The end of a crawler's tether is built into one piece that plugs straight into the machine and takes the whole pull. Datum: its seat in the housing; distances run backward.

- Housing: 47 mm bore. A 3 mm dowel, 20.5 mm off the axis, stands 8 mm out of the seat and must stop all turning.
- A union cap turns round the piece and holds it from behind, with a ring 42 mm inside starting at 10 mm. Room in the cap: 42 mm across to 37 mm, narrowing to 29 at 42.5, then 20.5 to 50.5 mm.
- Electrical plug on the front: four M2 shoulder screws, evenly spaced on a 28 mm circle with the dowel midway between two of them, as the plug is keyed; its back is 19 mm across and 8 mm deep.
- Braid wedge, potted in resin together with the braid: 21.9 mm tapering to 12.9 over 18 mm, with a 5 mm collar in front.
- A tube with an M12 x 1 thread, 10 mm long, screws in at 50 mm.
- Pull 3000 N; wet outside.
- 150 a year.

Everything lies on one axis, so this is a turned piece: flange, barrel and neck outside; plug room, cone socket and thread inside.

The flange is 46.9 mm across and 9.95 mm thick. Between the chamfers, the cap bears on a ring 1.6 mm wide and leaves 0.05 mm of play, so the cap can turn without dragging the piece along. A 3.1 mm hole through the flange takes the dowel.

The front bore is 22 mm wide and 19 mm deep, for the plug's back, its wires and the wedge's collar. The cone follows with the wedge's own taper and runs on 2 mm past its tip, so that a pull draws the braid tighter. Without any friction, 3000 N / sin 14° = 12.4 kN presses on about 1000 mm2, or 12 MPa. In the 28 mm barrel's 3 mm wall that gives some 45 MPa of hoop stress, low for 6061-T6.

The 20 mm neck leaves 4 mm round the M12 thread.

The model, in CadQuery:

```python
"""Plug body. z = 0 lies on the rear housing's seat"""

from math import radians, tan
import cadquery as cq

PITCH = {2: 0.4, 3: 0.5, 4: 0.7, 5: 0.8, 6: 1, 8: 1.25, 10: 1.5}
EDGE = 0.5  # lead-in chamfer
DOWEL_D = 3
DOWEL_PLAY = 0.1
M2_TAP, M2_DRILL = 5.2, 6.2
NECK_L = 52
DRUM_L = 38
TAIL_L = NECK_L + DRUM_L
TAIL_SEAT = 60
TAIL_SEAT_D = 47
PANEL_PCD = 28
FLOAT_THREAD = 2
PLUG_DOWEL_AT = (0, -20.5)
SPIGOT_L = 20
CAP_L = 40
ANCHOR_D = 22
ANCHOR_TIP_D = 13
ANCHOR_L = 18
ANCHOR_DRAW = 2
ANCHOR_AT = 19
STEM_THREAD = 12
STEM_SUNK = 20
PLUG_BARREL_D, PLUG_BARREL_L, PLUG_NECK_D = 28, 42, 20  # the plug body carries plug, anchor cone and stem, and stands still while the cap turns
PLUG_FLANGE_T, PLUG_BODY_L = TAIL_L - SPIGOT_L - TAIL_SEAT - 0.05, TAIL_L + CAP_L - STEM_SUNK - TAIL_SEAT
SOCKET_END = ANCHOR_AT + ANCHOR_L + ANCHOR_DRAW  # the socket runs on past the cone, so that a pull draws the cone tight
PLUG_BODY_OUTSIDE = [(TAIL_SEAT_D - 0.1, 0, EDGE), (TAIL_SEAT_D - 0.1, PLUG_FLANGE_T, 0.3), (PLUG_BARREL_D, PLUG_FLANGE_T, -0.4), (PLUG_BARREL_D, PLUG_BARREL_L, EDGE), (PLUG_NECK_D, PLUG_BARREL_L, -0.4), (PLUG_NECK_D, PLUG_BODY_L, EDGE)]
PLUG_BODY_INSIDE = [(ANCHOR_D, 0, 0.3), (ANCHOR_D, ANCHOR_AT), (ANCHOR_TIP_D - ANCHOR_DRAW * (ANCHOR_D - ANCHOR_TIP_D) / ANCHOR_L, SOCKET_END), (STEM_THREAD, PLUG_BODY_L)]


def turned(outside, inside):
    """A turned piece about z. A corner is (diameter, z); a third number is its chamfer or, if negative, its radius."""
    corners = outside + inside[::-1]
    piece = (
        cq.Workplane("XZ")
        .polyline([(c[0] / 2, c[1]) for c in corners])
        .close()
        .revolve(360, (0, 0), (0, 1))
    )
    for d, z, size in (c for c in corners if len(c) == 3):
        rim = piece.edges("%CIRCLE").filter(
            lambda e: abs(e.radius() - d / 2) < 1e-3 and abs(e.Center().z - z) < 1e-3
        )
        piece = rim.chamfer(size) if size > 0 else rim.fillet(-size)
    return piece


def tapped_hole(size, thread, drill):
    """A blind tapped hole up from z = 0, with its drill's point."""
    core = size - PITCH[size]
    tip = drill + core / 2 * tan(radians(20))
    return (
        cq.Workplane("XZ")
        .polyline([(0, 0), (size / 2, 0), (size / 2, thread), (core / 2, thread), (core / 2, drill), (0.005, tip), (0, tip)])
        .close()
        .revolve(360, (0, 0), (0, 1))
    )


body = turned(PLUG_BODY_OUTSIDE, PLUG_BODY_INSIDE)

screw_hole = tapped_hole(FLOAT_THREAD, M2_TAP, M2_DRILL).val()
panel_screws = (
    cq.Workplane("XY")
    .polarArray(PANEL_PCD / 2, 45, 360, 4)
    .eachpoint(lambda loc: screw_hole.moved(loc))
)
body = body.cut(panel_screws)

dowel_plane = cq.Plane(origin=(*PLUG_DOWEL_AT, 0), xDir=(1, 0, 0), normal=(0, 0, -1))
body = (
    body.copyWorkplane(cq.Workplane(dowel_plane))
    .pushPoints([(0, 0)])
    .cskHole(DOWEL_D + DOWEL_PLAY, DOWEL_D + 2 * EDGE, 90, PLUG_FLANGE_T)
)

result = body
```
